This piece joins a drone's 40 mm arm tube to its fold hinge, where the arm swings 95° down from 5° above level. Measured from the 6 mm pivot pin, the tube's axis passes 7 mm above and its end lies 11 mm out, with a 3.2 mm cross hole 11 mm further; the hinge cheeks are 36 mm apart, reach 6.5 mm outboard of the pin and 6.5 mm below it, and take a 1.5 mm washer and an 8 mm bush, 6 mm long, on each side. Raised, it must land on two faces 4 mm below the pivot and 19 to 31 mm inboard, astride a 15 mm cable trough, under a latch that draws back to 26 mm, its face 7.5 mm up at 22 mm and rising 6° outboard; folded, it rests in a saddle of 22 mm radius. Thrust is 140 N at 329 mm, motor leads cross the pivot, and 800 are needed yearly.

Thrust makes 46 N m at the pivot, so a stop 22 mm behind it takes 2.1 kN. That asks for metal in one piece from tube to stop: aluminium 6061-T6, milled from bar.

The fork is 32.9 mm wide, which leaves 0.1 mm beside the washers. Its ears are 16 mm apart, so the leads pass between them and on through a 16 x 34 mm slot to the tube. The ears run on as two prongs, each 4.8 mm wide, which land either side of the trough. At their root, 2.1 kN × 9 mm / 246 mm³ is about 77 MPa. The tail's 25.5 mm radius swings past the latch once that is drawn back.

The barrel is 44 mm outside, to fit the saddle, and bored 40.1 mm. A 2 mm slit runs 38 mm back from the mouth into the cross bolt's hole, and two M3 screws in a lug pinch it. The bolt stops the tube from turning or pulling out.

CAD program (FreeCAD, mm):

```python
"""Arm socket."""

import math

import FreeCAD as App
import Part
from FreeCAD import Vector

M3 = 3
M3_CLEAR = 3.2
LEAD_IN = 0.5
END_CHAMFER = 0.3
GATE_W = 36
FLOOR_Z = -4
BLEND_R = 3.048  # 0.12 inch, where the tail meets the ears
WEDGE_ANGLE, WEDGE_AT = 6, (-22, 7.5)  # self-locking face between latch and tail
ARM_TILT = 5
ARM_UP = 7
SOCKET_D, SOCKET_BORE = 44, 40.1
SOCKET_REAR, SOCKET_END = 7, 60
SOCKET_SEAT = 11  # the tube's end
LUG_L, LUG_W, LUG_DROP, LUG_SCREW_DROP, LUG_SCREWS, ROOT_R = 27, 14, 32.5, 28.5, (40, 53), 5.7
SLIT_W, SLIT_SAW_D, SLIT_OVER, SLIT_X = 2, 50, 5, 38  # the slit runs on past the lug and ends in the cross bolt's hole
BOLT_X, BOLT_FLAT_L, BOLT_FLAT_DEPTH = 22, 7, 0.4
BOLT_SEAT = SOCKET_D / 2 - BOLT_FLAT_DEPTH
FRICTION_T = 1.5
FORK_PLAY = 0.1  # room for the coat and for the washers to slip in; the pivot's screws draw the cheeks in by what is left
FORK_W = GATE_W - 2 * FRICTION_T - FORK_PLAY
FORK_INSIDE, FORK_TOP, FORK_STEP, EAR_BOTTOM = 16, 19, -13, (-5, -9)
TAIL_R, TAIL_W, TAIL_NECK, TAIL_EDGE_R = 25.5, 25.6, -12, 1
CABLE_SLOT_H = 34
BUSH_OD = 8
SIGNS = (-1, 1)
X, Y, Z = Vector(1, 0, 0), Vector(0, 1, 0), Vector(0, 0, 1)


def sin(degrees):
    return math.sin(math.radians(degrees))


def cos(degrees):
    return math.cos(math.radians(degrees))


def tan(degrees):
    return math.tan(math.radians(degrees))


def turned(point, degrees):
    """A point of the side view, turned about the pivot."""
    x, z = point
    return Vector(x * cos(degrees) - z * sin(degrees), 0, x * sin(degrees) + z * cos(degrees))


def wedge_z(x):
    return WEDGE_AT[1] + (x - WEDGE_AT[0]) * tan(WEDGE_ANGLE)


def mouth(d, at, into, size=LEAD_IN):
    """A lead-in chamfer on a bore."""
    return Part.makeCone(d / 2 + size, d / 2, size, at, into)


def corners(shape, *points):
    """The edges whose middles are nearest to the points."""
    return [min(shape.Edges, key=lambda e: e.CenterOfMass.distanceToPoint(p)) for p in points]


def slab(x0, x1, y0, y1, z0, z1):
    """A box by its sides."""
    return Part.makeBox(x1 - x0, y1 - y0, z1 - z0, Vector(x0, y0, z0))


def rounded(points, radii):
    """A polygon face with a radius for each corner, 0 for a sharp one."""
    bends = []
    for i, (p, r) in enumerate(zip(points, radii)):
        if not r:
            bends.append((p, p, p))
            continue
        a = (points[i - 1] - p).normalize()
        b = (points[(i + 1) % len(points)] - p).normalize()
        half = a.getAngle(b) / 2
        reach = r / math.tan(half)
        middle = p + (a + b).normalize() * (r / math.sin(half) - r)
        bends.append((p + a * reach, middle, p + b * reach))
    edges = []
    for i, (start, middle, end) in enumerate(bends):
        if radii[i]:
            edges.append(Part.Arc(start, middle, end).toShape())
        edges.append(Part.LineSegment(end, bends[(i + 1) % len(bends)][0]).toShape())
    return Part.Face(Part.Wire(edges))


def extrude_both(face, way):
    return face.translated(way * -1).extrude(way * 2)


def ring_with_lug(d, lug_w, lug_end, root_r):
    """A round barrel with a clamp lug downward."""
    x0, middle = SOCKET_END - LUG_L, SOCKET_END - LUG_L / 2
    ring = Part.makeCylinder(d / 2, LUG_L, Vector(x0, 0, ARM_UP), X)
    ring = ring.fuse(slab(x0, SOCKET_END, -lug_w / 2, lug_w / 2, ARM_UP - lug_end, ARM_UP)).removeSplitter()
    ring = ring.makeFillet(root_r, corners(ring, *[Vector(middle, s * lug_w / 2, ARM_UP - d / 2) for s in SIGNS]))
    return ring.makeFillet(1, corners(ring, *[Vector(middle, s * lug_w / 2, ARM_UP - lug_end) for s in SIGNS]))


def saw_cut(d, start, end):
    """What the slitting saw sweeps between two places of its centre."""
    disc = Part.makeCylinder(d / 2, SLIT_W, Vector(start[0], -SLIT_W / 2, start[1]), Y)
    sweep = slab(start[0], end[0] + 1, -SLIT_W / 2, SLIT_W / 2, start[1] - d / 2, start[1] + d / 2)
    return disc.fuse(sweep).removeSplitter()


def fork_outline():
    """The socket from the side: tail, ears and barrel. The tail's sole and wedge are set out level, with the arm up."""
    level = lambda x, z: turned((x, z), -ARM_TILT)
    sole, belly, neck, beyond = level(TAIL_NECK, FLOOR_Z), level(*EAR_BOTTOM), level(TAIL_NECK, wedge_z(TAIL_NECK)), 2 * TAIL_R
    root = Vector(SOCKET_REAR, 0, belly.z - (SOCKET_REAR - belly.x) * tan(ARM_TILT))
    top = Vector(SOCKET_REAR, 0, FORK_TOP)
    points = [level(-beyond, FLOOR_Z), sole, belly, root, top, Vector(0, 0, FORK_TOP - SOCKET_REAR / 2), neck, level(-beyond, wedge_z(-beyond))]
    fork = extrude_both(rounded(points, [0, ROOT_R, ROOT_R, 0, 0, ROOT_R, ROOT_R, 0]), Y * SOCKET_D)
    fork = fork.common(Part.makeCylinder(TAIL_R, 4 * SOCKET_D, Vector(0, -2 * SOCKET_D, 0), Y))
    fork = fork.makeFillet(TAIL_EDGE_R, corners(fork, level(-TAIL_R, FLOOR_Z), level(-TAIL_R, wedge_z(-TAIL_R))))
    fork = fork.fuse(slab(SOCKET_REAR, SOCKET_END, -SOCKET_D, SOCKET_D, ARM_UP - SOCKET_D, ARM_UP + SOCKET_D)).removeSplitter()
    return fork.makeFillet(ROOT_R, corners(fork, root, top))


def bolt_flats():
    """Seats for the cross bolt's head and nut, from the side."""
    x0, x1 = BOLT_X - BOLT_FLAT_L / 2 - ROOT_R, BOLT_X + BOLT_FLAT_L / 2 + ROOT_R
    flats = []
    for s in SIGNS:
        near, far = ARM_UP + s * BOLT_SEAT, ARM_UP + s * (BOLT_SEAT + 4 * ROOT_R)
        points = [Vector(x0, 0, near), Vector(x1, 0, near), Vector(x1, 0, far), Vector(x0, 0, far)]
        flats.append(extrude_both(rounded(points, [ROOT_R] * 4), Y * SOCKET_D))
    return flats


def cable_slot():
    y, z0, z1 = FORK_INSIDE / 2, ARM_UP - CABLE_SLOT_H / 2, ARM_UP + CABLE_SLOT_H / 2
    points = [Vector(SOCKET_REAR, -y, z0), Vector(SOCKET_REAR, y, z0), Vector(SOCKET_REAR, y, z1), Vector(SOCKET_REAR, -y, z1)]
    return rounded(points, [ROOT_R] * 4).extrude(X * (SOCKET_SEAT - SOCKET_REAR))


SOCKET_SAW_Z = ARM_UP - SOCKET_BORE / 2 + SLIT_OVER - SLIT_SAW_D / 2

socket = Part.makeCylinder(SOCKET_D / 2, SOCKET_END - LUG_L + TAIL_R + 1, Vector(-TAIL_R - 1, 0, ARM_UP), X)
socket = socket.fuse(ring_with_lug(SOCKET_D, LUG_W, LUG_DROP, ROOT_R)).removeSplitter()
socket = socket.common(fork_outline())

# the fork: a gap for the cables, ears between the cheeks, and a narrower tail
socket = socket.cut(slab(-2 * TAIL_R, SOCKET_REAR, -FORK_INSIDE / 2, FORK_INSIDE / 2, -SOCKET_D, SOCKET_D))
for s in SIGNS:
    waste = [
        Vector(-2 * TAIL_R, s * TAIL_W / 2, 0),
        Vector(FORK_STEP, s * TAIL_W / 2, 0),
        Vector(FORK_STEP, s * FORK_W / 2, 0),
        Vector(SOCKET_REAR, s * FORK_W / 2, 0),
        Vector(SOCKET_REAR, s * SOCKET_D, 0),
        Vector(-2 * TAIL_R, s * SOCKET_D, 0),
    ]
    socket = socket.cut(extrude_both(rounded(waste, [0, BLEND_R, 0, 0, 0, 0]), Z * SOCKET_D))
socket = socket.removeSplitter()
socket = socket.cut(cable_slot())
socket = socket.cut(Part.makeCylinder(SOCKET_BORE / 2, SOCKET_END - SOCKET_SEAT, Vector(SOCKET_SEAT, 0, ARM_UP), X))
socket = socket.cut(mouth(SOCKET_BORE, Vector(SOCKET_END, 0, ARM_UP), X * -1))
socket = socket.cut(Part.makeCylinder(BUSH_OD / 2, FORK_W, Vector(0, -FORK_W / 2, 0), Y))
for s in SIGNS:
    socket = socket.cut(mouth(BUSH_OD, Vector(0, s * FORK_W / 2, 0), Y * -s, END_CHAMFER))

# pinch clamp and cross bolt
socket = socket.cut(saw_cut(SLIT_SAW_D, (SLIT_X, SOCKET_SAW_Z), (SOCKET_END, SOCKET_SAW_Z)))
for x in LUG_SCREWS:
    at = Vector(x, LUG_W / 2, ARM_UP - LUG_SCREW_DROP)
    socket = socket.cut(Part.makeCylinder(M3 / 2, LUG_W, at, Y * -1))
    socket = socket.cut(Part.makeCylinder(M3_CLEAR / 2, LUG_W / 2, at, Y * -1))
for flat in bolt_flats():
    socket = socket.cut(flat)
socket = socket.cut(Part.makeCylinder(M3_CLEAR / 2, 2 * SOCKET_D, Vector(BOLT_X, 0, ARM_UP - SOCKET_D), Z))

result = socket.removeSplitter()
Part.show(result)
```
